Below the wafer in a plasma strip station, residue settles on the chamber's wall. A loose lining should catch it, and a technician should be able to lift it out and replace it.

Neighbours, with heights from the bore's floor:
- the bore is Ø350 mm in an aluminium body; on two sides its wall is cut away from 15 mm up;
- a pedestal of Ø316 mm at 250 °C stands on a stem in the middle, its underside at 55 mm;
- a lift ring of 128 mm radius moves under the pedestal;
- wafers are carried over it on a blade whose underside passes at 93 mm.

It must:
- cover the wall up to the pedestal's underside;
- stand up to oxygen radicals;
- not jam in the bore when it runs 100 K hotter than the body.

Needed: 160 a year.

A strip of 1.5 mm 5052 sheet is cut by laser, rolled to a ring and hard anodised. The oxide layer resists oxygen radicals, and the sheet rolls without tooling.

The ring is 55 mm high, level with the pedestal's underside and well below the wafers' way. Its outside is Ø349 mm, so it drops into the Ø350 mm bore by hand and rests on the floor without screws. Where the wall is cut away, the ring simply stands free.

The seam stays open by 3 mm. At 100 K above the body the diameter grows by 349 × 23 × 10⁻⁶ × 100 = 0.8 mm, which still fits in the bore's 1 mm of play. If the ring already touches on one side or is slightly out of round, the seam can close: the growth round the ring is 2.5 mm. A welded ring would have no such reserve, and would need its weld dressed before anodising.

CAD program (build123d, mm):

```python
"""Liner. Rolled with an open seam; it lines a station's bore below the wafer."""

import math
from build123d import *

THIN_SKIN = 1.5
BODY_Z = 1250
FLOOR = 25
STATION_BORE = 350
PEDESTAL_Z = 1330
LINER_D = STATION_BORE - 1
LINER_H = PEDESTAL_Z - BODY_Z - FLOOR
LINER_SEAM = 1
CUT = Mode.SUBTRACT


def polar(radius, angle):
    return radius * math.cos(math.radians(angle)), radius * math.sin(math.radians(angle))


def outline(*corners):
    """A face through (x, y) corners; a third number is the radius at that corner."""
    with BuildSketch() as face:
        with BuildLine():
            Polyline(*[c[:2] for c in corners], close=True)
        make_face()
        for corner in corners:
            if len(corner) > 2:
                fillet(face.vertices().sort_by_distance(corner[:2])[0], corner[2])
    return face.face() if face.face().normal_at().Z > 0 else -face.face()


with BuildPart() as liner:
    with BuildSketch():
        Circle(LINER_D / 2)
        Circle(LINER_D / 2 - THIN_SKIN, mode=CUT)
        add(outline((0, 0), polar(LINER_D, -LINER_SEAM / 2), polar(LINER_D, LINER_SEAM / 2)), mode=CUT)
    extrude(amount=LINER_H)

result = liner.part
```
